- Carries up to 3 kg of equipment and a 0.45 kg camera in a drone. It is lowered in from above and changed in the field.
- Datum: top of the deck, z up; y forward from the tail.
- Equipment: up to 140 x 75 x 70 mm.
- Two upper bars at x = ±51, top at z = 109.5, tapped M3 at y = 506; 94 mm clear between them.
- Deck: 1.5 mm thick, with 8.3 mm holes at x = ±18, y = 490.
- Plug: faces down at y = 425, seat at z = 19.5, two M3 screws 33 apart. It engages over the last 7.5 mm.
- Camera: hangs at y = 541, its mounting face at z = 19.5, three M3 threads on a 44 mm circle.
- Room along y: 395 to 592.
- In hover the load pulls rearward; touchdown brings about 270 N that way.
- 50 a year.

Plug and camera share one height, so a single floor at z = 19.5 carries both. I print the tray in PA12, with that floor level: 190 x 90 mm and 3 mm thick, with holes for the camera and four M4 tie-downs.

Open triangular side walls hang it from a cross bar, which rests on the upper bars and takes one thumb screw at each end. Under the bar there are 81 mm of height, and 84 mm between the walls, enough for the equipment. The ends stay open.

Two 8 mm pegs reach 18 mm below the deck's top and guide the plug. Their lowest 9 mm taper, so the full 8 mm enters the 8.3 mm holes 9 mm from home, before the plug meets its socket at 7.5 mm. That keeps the plug, 65 mm behind them, within 0.6 mm, and it finds its socket only from within 1.5 mm. Pegs that reach only 10 mm would be 6 mm thick in the holes at that moment, and the plug could stand about 4 mm to one side. There is room for the longer pegs under the deck.

The pegs also take the rearward load. With 135 N on each, 20 mm from the floor, the moment is 2.7 N m. The pegs widen from 8 mm to 14 at the floor, so the stress stays below 14 MPa; it is highest about halfway along the taper.

Two bosses hold threaded inserts for the plug.

The part in build123d (millimetres):

```python
"""Payload tray. Lowered through the hatch by its cross bar, which is screwed onto the upper bars; two pegs find the deck before the plug does.

Here z = 0 lies 50 mm above the deck's top; x and y are the brief's.
"""

import math
from build123d import *

PLATE_T = 1.5
BAR = 8
BAR_X = 51
BAR_Z = 55.5
DECK_Z = -BAR_Z + BAR / 2 + PLATE_T  # its upper face
SHELF_Z = BAR_Z + BAR / 2
TRAY_T = 3
EAR_T = 4
BAY_Y, BAY_HALF, BAY_STRUT, HANG_Y, HANG_W = (400, 590), 45, 10, 506, 14  # the payload's tray hangs under the hatch, near the centre of gravity
PEGS, PEG_D, PEG_IN = [(-18, 490), (18, 490)], 8, 18  # the lower half of PEG_IN tapers; the full width is in the deck before the plug meets its socket
TIE_DOWNS = [(x, y) for x in (-34, 34) for y in (450, 578)]  # M4, for the payload
BAY_PLUG_PITCH = 33
BAY_SOCKET_H = 12
BAY_PLUG_H = 7
BAY_MATED = BAY_SOCKET_H + 0.5 + BAY_PLUG_H  # from flange to flange
BAY_PLUG_Y = 425
BAY_Z = DECK_Z + BAY_MATED
CAMERA_Y = 541
CAMERA_PCD = 44
CLEAR = {2.5: 2.9, 3: 3.4, 4: 4.5}
INSERT_D = 4
INSERT_L = 4
UP = (Align.CENTER, Align.CENTER, Align.MIN)
DOWN = (Align.CENTER, Align.CENTER, Align.MAX)
SIDES = (1, -1)


def facing(point, way):
    """The place at point whose z looks along way."""
    return Plane(origin=point, z_dir=way).location


def block(x, y, z):
    """A box between the given limits."""
    x, y, z = sorted(x), sorted(y), sorted(z)
    return Solid.make_box(x[1] - x[0], y[1] - y[0], z[1] - z[0], Plane(origin=(x[0], y[0], z[0])))


def rod(d, point, way, length):
    return Solid.make_cylinder(d / 2, length, Plane(origin=point, z_dir=way))


def along(pitch, axis):
    return [(s * pitch / 2, 0) if axis == "x" else (0, s * pitch / 2) for s in SIDES]


def insert_hole(place, depth=INSERT_L + 2):
    return place * rod(INSERT_D, (0, 0, 0), (0, 0, -1), depth)


def discs(d, points):
    return [Pos(*point) * Face(Wire.make_circle(d / 2)) for point in points]


def window(x, y, radius):
    """A rounded rectangle between the given limits."""
    with BuildSketch() as shape, Locations((sum(x) / 2, sum(y) / 2)):
        RectangleRounded(abs(x[1] - x[0]), abs(y[1] - y[0]), radius)
    return shape.sketch


def softened(corners, radius):
    """A polygon with rounded corners."""
    with BuildSketch() as shape:
        Polygon(*corners, align=None)
        fillet(shape.vertices(), radius)
    return shape.sketch


def polar(radius, angles):
    return [(radius * math.cos(math.radians(a)), radius * math.sin(math.radians(a))) for a in angles]


BAY_SCREWS = [(x, BAY_PLUG_Y) for x, _ in along(BAY_PLUG_PITCH, "x")]
CAMERA_HOLES = polar(CAMERA_PCD / 2, (90, 210, 330))
CAMERA_SCREWS = [(x, CAMERA_Y + y) for x, y in CAMERA_HOLES]
HANGERS = [(s * BAR_X, HANG_Y) for s in SIDES]
BAY_PLUG_SEATS = [facing((x, y, BAY_Z), (0, 0, -1)) for x, y in BAY_SCREWS]

rear, front = BAY_Y
top = SHELF_Z + EAR_T
side = [(rear, BAY_Z), (front, BAY_Z), (front, BAY_Z + BAY_STRUT), (HANG_Y + HANG_W / 2, top), (HANG_Y - HANG_W / 2, top), (rear, BAY_Z + BAY_STRUT)]
with BuildPart() as tray:
    with BuildSketch(Plane.XY.offset(BAY_Z)):
        add(window((-BAY_HALF, BAY_HALF), BAY_Y, 1))
        add([window((-26, 26), (BAY_PLUG_Y + 10, PEGS[0][1] - 10), 8), window((-34, 34), (rear + 5, BAY_PLUG_Y - 9), 5), *discs(CAMERA_PCD - 12, [(0, CAMERA_Y)]),
             *discs(CLEAR[4], TIE_DOWNS), *discs(CLEAR[3], CAMERA_SCREWS)], mode=Mode.SUBTRACT)
    extrude(amount=TRAY_T)
    with BuildSketch(Plane.YZ.offset(BAY_HALF - TRAY_T), Plane.YZ.offset(-BAY_HALF)):
        Polygon(*side, align=None)
        add(softened([(rear + 14, BAY_Z + BAY_STRUT), (front - 13, BAY_Z + BAY_STRUT), (HANG_Y, top - BAY_STRUT)], 4), mode=Mode.SUBTRACT)
    extrude(amount=TRAY_T)
    add(block((-BAR_X - 5, BAR_X + 5), (HANG_Y - HANG_W / 2, HANG_Y + HANG_W / 2), (SHELF_Z, top)))
    add(block((-BAY_HALF, BAY_HALF), (HANG_Y - 2, HANG_Y + 2), (SHELF_Z - 6, top)))
    with Locations(*((x, y, DECK_Z + 2) for x, y in PEGS)):
        Cone(PEG_D / 2, PEG_D - 1, BAY_MATED - 2, align=UP)
        Cylinder(PEG_D / 2, PEG_IN / 2 + 2, align=DOWN)
    with Locations(*((x, y, DECK_Z - PEG_IN) for x, y in PEGS)):
        Cone(PEG_D / 4, PEG_D / 2, PEG_IN / 2, align=UP)
    add([seat * rod(9, (0, 0, 0), (0, 0, -1), INSERT_L + 3) for seat in BAY_PLUG_SEATS])
    add([*(insert_hole(seat) for seat in BAY_PLUG_SEATS), *(rod(CLEAR[3], (x, y, SHELF_Z), (0, 0, 1), EAR_T) for x, y in HANGERS)], mode=Mode.SUBTRACT)

result = tray.part
```
